Two upright ribs, 600 a year, join floor plate to upper deck in a driverless carrier for 1,000 kg, and each takes about 750 N m of bending in its own plane. Measured from the turning axis (rearward positive) and from the floor, the floor plate's top is at 35 mm, the deck's underside at 258 and the rib's ends at −280 and 470; a 6 mm bulkhead butts against it at −250 to −244, another passes through it at 274 to 280 up to 165 high, and 30 mm square tubes meet it under the deck at −265, 295 and 440. The deck is 8 mm thick and has slots 10 mm wide over each rib, from −350 to −220 and from 423 to 473. Each rib, 187 from the centreline, also offers two lifting points under the hood (412 high), reachable from above outside a disc of 330 radius, for a 290 kg robot that may hang on two of the four; ahead of −286, a scanner needs a free view from 197 to 258 high.

This is a flat job, so I cut it from 6 mm S235 plate by laser and weld it in. Bending goes into two chords 40 mm high, 183 apart between centres: 750/0.183 = 4.1 kN over 240 mm² is 17 MPa. Three windows with 20 mm corners therefore take out the middle.

A 6.3 mm slot, open at the bottom and ending at 165.2, lets the rib drop over the rear bulkhead. It cuts through the lower chord, but the 92.8 mm left above it would take the whole 750 N m at 87 MPa, even without the welds to bulkhead and floor.

The lifting eyes are part of the plate, with 20 mm holes 297 high at −325 and 448, so nothing has to be welded on. The front one sits on a nose that starts at 262, just above the scanner's view. Its root is 32 mm deep at the inner corner: 1.4 kN on 55 mm gives 78 N m, or about 75 MPa.

The part in CadQuery (millimetres):

```python
"""Web, drawn lying flat: x runs rearward from the turning axis, y up from the floor, z through the plate."""

import cadquery as cq

GROUND = 25
DECK_Z = 258
DECK_T = 8
FLOOR_T = 10
RIB_T = 6
FLOOR_TOP = GROUND + FLOOR_T
WEB_FRONT = -280
WEB_REAR = 470
BULKHEAD_Y = 244
REAR_BULKHEAD_Y = 274
CHORD = 40
HAUNCH_Z = 165
EYE_D = 20
EYE_R = 22
EYE_Z = 297
EYE_ROOT = -220
EYES_Y = (-325, WEB_REAR - EYE_R)


def outline(*points):
    """A plate through (x, y) or (x, y, corner radius)."""
    plate = cq.Workplane("XY").polyline([p[:2] for p in points]).close().extrude(RIB_T)
    for x, y, r in [p for p in points if len(p) > 2]:
        plate = plate.edges("|Z").edges(cq.selectors.NearestToPointSelector((x, y, RIB_T / 2))).fillet(r)
    return plate


def window(x0, x1, y0, y1, r=20):
    return (
        cq.Workplane("XY")
        .box(x1 - x0, y1 - y0, RIB_T, centered=False)
        .edges("|Z")
        .fillet(r)
        .translate((x0, y0, 0))
    )


low, high = FLOOR_TOP + CHORD, DECK_Z - CHORD
(front, rear), top, under = EYES_Y, EYE_Z + EYE_R, DECK_Z + DECK_T / 2

part = outline(
    (WEB_FRONT, FLOOR_TOP),
    (WEB_REAR, FLOOR_TOP),
    (WEB_REAR, top, 20),
    (rear - EYE_R, top, 20),
    (rear - EYE_R, DECK_Z),
    (EYE_ROOT, DECK_Z),
    (front + EYE_R, top, 40),
    (front - EYE_R, top, 20),
    (front - EYE_R, under, 3),
    (WEB_FRONT, under, 3),
)
for y0, y1 in (
    (CHORD - BULKHEAD_Y, -CHORD / 2),
    (CHORD / 2, REAR_BULKHEAD_Y - CHORD),
    (REAR_BULKHEAD_Y + CHORD, WEB_REAR - CHORD),
):
    part = part.cut(window(y0, y1, low, high))

# it straddles the rear bulkhead
slot = (
    cq.Workplane("XY")
    .center(REAR_BULKHEAD_Y + RIB_T / 2, FLOOR_TOP)
    .rect(RIB_T + 0.3, 2 * (HAUNCH_Z - FLOOR_TOP) + 0.4)
    .extrude(RIB_T)
)
eyes = cq.Workplane("XY").pushPoints([(y, EYE_Z) for y in EYES_Y]).circle(EYE_D / 2).extrude(RIB_T)

result = part.cut(slot).cut(eyes)
```
